- Holds a one-litre solvent pot outside the wall of a control console.
- Datum: the wall's outer face; y from the console's front; heights from the tabletop.
- Wall threads: M5 at y 22 and y 62, both 72 mm up.
- Pot: stands at height 42, with its axis 58 mm out from the wall at y 42. The foot is 84 mm across, the body 100 mm, the rim 108 mm. One M6 stud, 10 mm long, points down from its centre.
- Weight: 21 N full. Allow for a hand that presses on the pot with 100 N while it is filled.
- Solvent runs down it at times.
- The rear tank's lid, 280 mm across, lifts straight up past the pot and the bracket from the tabletop's height. Its axis is 188 mm out from the wall at y 195.
- 60 a year.

Solvent strips paint, so the bracket is bare 304 stainless, laser-cut and folded once into an angle. The pot stands on the level leg, and the upright leg bolts to the wall.

The moment is worst with the hand on the rim's outer edge, 112 mm out: 21 N × 58 mm + 100 N × 112 mm = 12.4 N m at the bend. At 76 mm wide and 3.42 mm thick the section modulus is 148 mm³, so the stress is 84 MPa, well inside what 304 bears without a rib. The sheet still leaves enough of the 10 mm stud for a full M6 nut, 5.2 mm high.

The level leg reaches 96 mm out and carries nearly all of the foot. The upright leg ends 14 mm above the screws. The bend is rounded, so the leg bears on the wall only from 7 mm above its lower edge. The screws pull 27 mm above that line, so 12.4 N m puts about 230 N on each. The pot's body clears their heads.

CAD program (build123d, mm):

```python
"""Wash bracket."""

from math import radians, tan
from build123d import *

CLEAR = {3: 3.4, 4: 4.5, 5: 5.5, 6: 6.6, 8: 9}
WASH_T = 3.42
WASH_AT, WASH_Z = (-58, 42), 42  # the rear tank's lid lifts past the pot
WASH_SCREWS = [(y, WASH_Z + 30) for y in (WASH_AT[1] - 20, WASH_AT[1] + 20)]
ADD, CUT = Mode.ADD, Mode.SUBTRACT
X, Y, Z = Vector(1, 0, 0), Vector(0, 1, 0), Vector(0, 0, 1)


def on(point, out=Z, along=None):
    """A place at a point, with its z axis out of the face and its x axis along it."""
    out = Vector(out)
    return Location(Plane(Vector(*point), along or (Y if abs(out.X) > 0.9 else (X - out * out.X).normalized()), out))


def about(size, centre=0):
    return centre - size / 2, centre + size / 2


def turn(profile, *points, out=Z, mode=ADD):
    """Revolves a profile of (diameter, height) at each point."""
    with BuildPart() as one:
        with BuildSketch(Plane.XZ):
            Polygon(*[(d / 2, z) for d, z in profile], align=None)
        revolve(axis=Axis.Z)
    with Locations(*[on(p, out) for p in points or [(0, 0, 0)]]):
        add(one.part, mode=mode)


def point_of(d):
    """The height of a 118 degree drill's point."""
    return d / 2 / tan(radians(59))


def drill(d, depth, *points, out=Z, tip=False, lead=0):
    mouth = [(d + 2 * lead, 0), (d, -lead)] if lead else [(d, 0)]
    turn([(0, 0), *mouth, (d, -depth), (0, -depth - tip * point_of(d))], *points, out=out, mode=CUT)


def folded(line, t, r=None, at=Plane.XY):
    """The section of a bent sheet that lies to the left of the line, with inside radius r."""
    r, line = r or t, [Vector(*p) for p in line]
    ways = [(b - a).normalized() for a, b in zip(line, line[1:])]
    pairs = list(zip([ways[0], *ways], [*ways, ways[-1]]))
    other = [p + Z.cross(a + b) * (t / (1 + a.dot(b))) for p, (a, b) in zip(line, pairs)]
    with BuildSketch(at) as s:
        Polygon(*line, *other[::-1], align=None)
        for p, q, (a, b) in list(zip(line, other, pairs))[1:-1]:
            outer, inner = (p, q) if a.cross(b).Z > 0 else (q, p)
            fillet(s.vertices().sort_by_distance(inner)[0], r)
            fillet(s.vertices().sort_by_distance(outer)[0], r + t)
    return s.sketch


def fold(line, t, span, at):
    """Extrudes a bent section over the span along the plane's normal."""
    extrude(folded(line, t, at=at.offset(span[0])), span[1] - span[0], dir=at.z_dir)


FRONT = Plane.XZ  # x across, y up, z toward the viewer

with BuildPart() as p:
    fold([(2 * WASH_AT[0] + 20, WASH_Z - WASH_T), (0, WASH_Z - WASH_T), (0, WASH_SCREWS[0][1] + 14)], WASH_T, about(76, -WASH_AT[1]), FRONT)
    drill(CLEAR[5], WASH_T, *[(0, y, z) for y, z in WASH_SCREWS], out=X)
    drill(CLEAR[6], WASH_T, (*WASH_AT, WASH_Z))

result = p.part
```
